Sliding cover for the wiring space of a cabinet drive. In mm: x from the middle, y forward from the shield behind it, z from the opening's lower edge.

- Opening: 70 wide, 37.3 high, open below for wires. The front is flush at y 25, bowed R250, with creases that start at x ±24 and run on into the housing.
- Shield rails, z 1 to 36.5: a neck at x ±29.5 to 31.1, and a lip out to 32.7 at y 3.2 to 5.2.
- The cover comes off downward, by hand, at 10 to 30 N.
- Above it the housing has a ledge for a detent: top at z 39.3, rear edge at y 20.2, window 23 wide.
- Signal terminals reach forward to y 16, up to z 36.8.
- A triangular warning label, 14.5 wide, goes on the front.
- Yearly need: 50,000.

The cover has to slide off by hand, yet stay shut in service. It is injection-moulded in PC-ABS V0, which takes the bending of a detent.

A rib on each side runs behind the lip of the shield's rail and overlaps it by 1.2 to 1.5 mm, so the cover can't be pulled forward. Top and bottom are open, and the wires hang straight down.

The detent is a tongue 12 mm wide that hooks 1.4 mm over the housing's ledge. From root to nose it is 16.2 mm long and at most 1.8 mm thick, so passing the ledge strains it by 1.5 × 1.8 × 1.4 / 16.2² = 1.4%. Its noses slope by 50°: a pull downward presses the tongue back. Bent, it still clears the signal terminals by 1 mm.

With noses at 35° the cover would come off too hard. The tongue would be 15.4 mm long, and bending it would take 3 × 2,400 × 4.9 × 1.4 / 15.4³ = 14 N if its foot is stiff, and about 8 N if the foot gives; at a friction of 0.4 (22°) the pull would be 8 to 14 × tan(55° + 22°) = 35 to 61 N, where 30 N is the limit. At 50° the tongue is 0.8 mm longer, for which the housing has room, it bends at 7 to 12 N, and the pull is 7 to 12 × tan(40° + 22°) = 13 to 23 N.

The front is 2.7 mm thick at the foot and 2.4 mm at the top. There it leaves about 1.1 mm behind the dish for the thumb.

The part in CadQuery (millimetres):

```python
"""Terminal cover, in the drive's coordinates: the shield's face is at y = -136, forward is -y, and the opening's lower edge is at z = 24."""

import math
import cadquery as cq

WIDTH, DEPTH, HEIGHT = 70, 161, 200
HALF = WIDTH / 2
STEP_Z = 24
FACE_RADIUS = 250  # bow of the front
WALL, RIB = 2, 1.4
LONG_DRAFT = 0.5
PLAY, CLEARANCE = 0.2, 0.5  # between faces that fit, and between those that only pass
RAMP = 3
ROOT, CORNER = 0.5, 1  # radii at the foot of a rib and between two walls
MOUTH_Y, SEAM_Z = -137, 61.3  # rear and upper edge of the terminal cover's opening
WING_Y, WING_SWEEP, WAIST, CREASE_RADIUS, CREASE_SLOPE = -157, 8, 24, 125, 35
COVER_TOP = SEAM_Z - PLAY
COVER_WALL = 2.7
THUMB_Z, THUMB_RADIUS, THUMB_DEPTH = 63.5, 11.5, 1.3
DETENT_WIDTH, DETENT_HEAD, DETENT_YS, DETENT_ROOT_Z, DETENT_BITE = 12, 22, (-156, -154.4), 49, 1.4
LEDGE_Z, DETENT_LAND, DETENT_SLOPE, INNER_WAIST = SEAM_Z + WALL, 0.5, 50, 23.5  # a flatter slope makes the cover come off harder
GATE_LAND = (4, 1.2)  # a flat under the cover's lower edge, on which its gate is cut
SHIELD_Y = -134
TRACK_XS = (29.5, 31.1, 32.7)
TRACK_YS = (-139.2, -141.2)
SIDES = (-1, 1)


def lean(length, angle=LONG_DRAFT):
    return length * math.tan(math.radians(angle))


def arched(z, crown, *corners):
    """A symmetric outline: the corners of its right half, and an arc from the last one through the crown."""
    left = [(-x, y) for x, y in corners]
    return (
        cq.Workplane("XY", origin=(0, 0, z))
        .polyline([*left[::-1], *corners])
        .threePointArc((0, crown), left[-1])
        .close()
    )


def bow():
    """All that lies behind the bowed front."""
    corner = -DEPTH + FACE_RADIUS - math.sqrt(FACE_RADIUS**2 - WIDTH**2)
    return arched(0, -DEPTH, (WIDTH, WALL), (WIDTH, corner)).extrude(HEIGHT)


def wing(hand):
    """What the curved crease on one side takes off the lower front."""
    depth = DEPTH + WING_Y + 1
    reach = WAIST + CREASE_RADIUS - HALF
    c, s = math.cos(math.radians(WING_SWEEP)), math.sin(math.radians(WING_SWEEP))
    plane = cq.Plane(
        origin=(hand * (HALF + reach * c), WING_Y + reach * s, STEP_Z),
        xDir=(0, 0, 1),
        normal=(hand * s, -c, 0),
    )
    cone = cq.Solid.makeCone(CREASE_RADIUS, CREASE_RADIUS + lean(depth, CREASE_SLOPE), depth)
    return cq.Workplane(obj=cone.moved(cq.Location(plane)))


def cover_room(z):
    """Outline of the room inside the terminal cover: it follows wings, creases and bow, and leaves the ribs that run behind the shield's rails."""
    ease = lean(z - STEP_Z)
    waist = INNER_WAIST + CREASE_RADIUS - math.sqrt(CREASE_RADIUS**2 - (z - STEP_Z) ** 2)
    rib_x, rib_y, wall_x = TRACK_XS[1] + PLAY / 2 + ease, TRACK_YS[0] + PLAY / 4 + ease, HALF - WALL + ease
    wing_points = [(x, WING_Y + WALL - ease - lean(HALF - x, WING_SWEEP)) for x in (wall_x, waist)]
    crown_y, bow_x = COVER_WALL - DEPTH - ease, waist - RIB
    outline = arched(
        z,
        crown_y,
        (rib_x, SHIELD_Y),
        (rib_x, rib_y),
        (wall_x, rib_y),
        *wing_points,
        (bow_x, crown_y + bow_x**2 / (2 * FACE_RADIUS)),
    ).val()
    outer = [v for v in outline.Vertices() if abs(abs(v.X) - wall_x) < 0.001]
    return outline.fillet2D(ROOT, outer)


rear_y = MOUTH_Y - PLAY
ball = (THUMB_RADIUS**2 + THUMB_DEPTH**2) / (2 * THUMB_DEPTH)
face_y, back_y = DETENT_YS
nose_y, nose_z = face_y - PLAY - DETENT_BITE, LEDGE_Z + lean(PLAY + DETENT_BITE, DETENT_SLOPE)

cover = (
    cq.Workplane("XZ", origin=(0, rear_y, (STEP_Z + COVER_TOP) / 2))
    .rect(WIDTH, COVER_TOP - STEP_Z)
    .extrude(DEPTH + rear_y + 1, taper=LONG_DRAFT)
    .intersect(bow())
)
for hand in SIDES:
    cover = cover.cut(wing(hand))
cover = cover.edges("|Z").edges("<Y").fillet(CORNER)

room = cq.Solid.makeLoft([cover_room(z) for z in (STEP_Z, (STEP_Z + SEAM_Z) / 2, SEAM_Z)])
cover = cover.cut(cq.Workplane(obj=room))

gate_land = cq.Workplane("XY", origin=(0, WALL - DEPTH, STEP_Z)).rect(*GATE_LAND).extrude(CLEARANCE)
cover = cover.union(gate_land)

# Thumb dish
cover = cover.cut(cq.Workplane("XY", origin=(0, THUMB_DEPTH - DEPTH - ball, THUMB_Z)).sphere(ball))

# Detent tongue; a nose on each side of it clicks over the housing's ledge
tongue = (
    cq.Workplane("YZ")
    .polyline([
        (WALL - DEPTH, DETENT_ROOT_Z - RIB - PLAY),
        (back_y, DETENT_ROOT_Z - RIB - PLAY / 2),
        (back_y, nose_z + RAMP),
        (face_y, nose_z + RAMP),
        (face_y - PLAY, DETENT_ROOT_Z),
        (WALL - DEPTH, DETENT_ROOT_Z),
    ])
    .close()
    .extrude(DETENT_WIDTH / 2, both=True)
)
cover = (
    cover.union(tongue)
    .edges(cq.selectors.BoxSelector((-1, WALL - DEPTH, DETENT_ROOT_Z - 0.1), (1, face_y, DETENT_ROOT_Z + 0.1)))
    .fillet(ROOT)
)
for hand in SIDES:
    nose = (
        cq.Workplane("YZ", origin=(hand * DETENT_WIDTH / 2, 0, 0))
        .polyline([
            (back_y, LEDGE_Z),
            (back_y, nose_z + RAMP),
            (face_y, nose_z + RAMP),
            (nose_y, nose_z + DETENT_LAND),
            (nose_y, nose_z),
            (face_y, LEDGE_Z),
        ])
        .close()
        .extrude(hand * (DETENT_HEAD - DETENT_WIDTH) / 2)
    )
    cover = cover.union(nose)

result = cover
```
